Close the underside of a tracked robot's hull against spray, soot and scrapes; 30 are needed a year. The hull's lower edges lie 67 mm above the floor: two side walls, 12 mm thick and 366 mm across their outsides, and two bulkheads whose outer faces are 150 and 1,000 mm behind the drive axis. Each side wall has M6 threads in the middle of its edge, 13 mm deep, at 230, 460, 690 and 920 mm behind that axis, and nothing, screw heads included, may hang lower than 35 mm above the floor.

The joint is long and has only eight screws, 230 mm apart along each side wall, so the plate itself must press the sealant between them. I choose 5 mm of 6061. A 3 mm sheet would be lighter but only about a fifth as stiff there (0.6³ = 0.22).

It is a laser-cut rectangle, 370 x 850 mm, with 3 mm corner radii. It covers both bulkheads' edges and stands 2 mm past each side wall, so the joint stays covered when the hull's width varies a little. The 6.6 mm holes lie 354 mm apart across the hull, over the threads. The bulkheads' edges have no threads, so no screw presses the plate to them. The sealant must therefore be an adhesive one, and the plate is held up against both bulkheads until it has set.

There are no openings and no folds. The underside is 62 mm above the floor, and button heads of 3.3 mm bring that to about 59, well above the limit. With M6 x 16 screws, 11 mm of thread engages. It weighs 4.2 kg.

The model, in build123d:

```python
"""Belly plate. X across from the hull's middle, Y rearward from the drive axis, Z up from the plate's underside, which lies 62 mm above the floor."""

from build123d import *

SIDES = (1, -1)
CLEAR = {3: 3.4, 4: 4.5, 5: 5.5, 6: 6.6, 8: 9, 10: 11, 12: 13.5, 16: 18}
PLATE = 12
HULL_X = 171
FRAME_X = HULL_X + PLATE
HULL_FRONT = 150
HULL_REAR = 1000
BELLY = 5
BELLY_SCREWS = (230, 460, 690, 920)
EDGE_X = HULL_X + PLATE / 2
UP = (0, 0, 1)
HANG = (Align.CENTER, Align.CENTER, Align.MAX)


def seats(points, out):
    """Places for holes and screws on a face; out points away from the metal."""
    return [Location(Plane(p, z_dir=out)) for p in points]


def above(points, z):
    return seats([(x, y, z) for x, y in points], UP)


def shape(points, r=0, plane=Plane.XY):
    """A polygon; r, or a corner's third number, rounds its corners."""
    with BuildSketch() as sketch:
        turn = sum(a[0] * b[1] - b[0] * a[1] for a, b in zip(points, points[1:] + points[:1]))
        Polygon(*[p[:2] for p in (points if turn > 0 else points[::-1])], align=None)
        for p in points:
            if radius := p[2] if len(p) > 2 else r:
                fillet(sketch.vertices().sort_by_distance(p[:2])[0], radius)
    return plane * sketch.sketch


def panel(x0, x1, y0, y1, r=0, z=0):
    return shape([(x0, y0), (x1, y0), (x1, y1), (x0, y1)], r, Plane.XY.offset(z))


def block(x0, x1, y0, y1, z0, z1, r=0, mode=Mode.ADD):
    extrude(panel(x0, x1, y0, y1, r, z0), z1 - z0, dir=UP, mode=mode)


def drill(places, d, depth):
    with Locations(*places):
        Cylinder(d / 2, depth, align=HANG, mode=Mode.SUBTRACT)


BELLY_HOLES = [(s * EDGE_X, y) for s in SIDES for y in BELLY_SCREWS]

with BuildPart() as part:
    block(-FRAME_X - 2, FRAME_X + 2, HULL_FRONT, HULL_REAR, 0, BELLY, 3)
    drill(above(BELLY_HOLES, BELLY), CLEAR[6], BELLY)

result = part.part
```
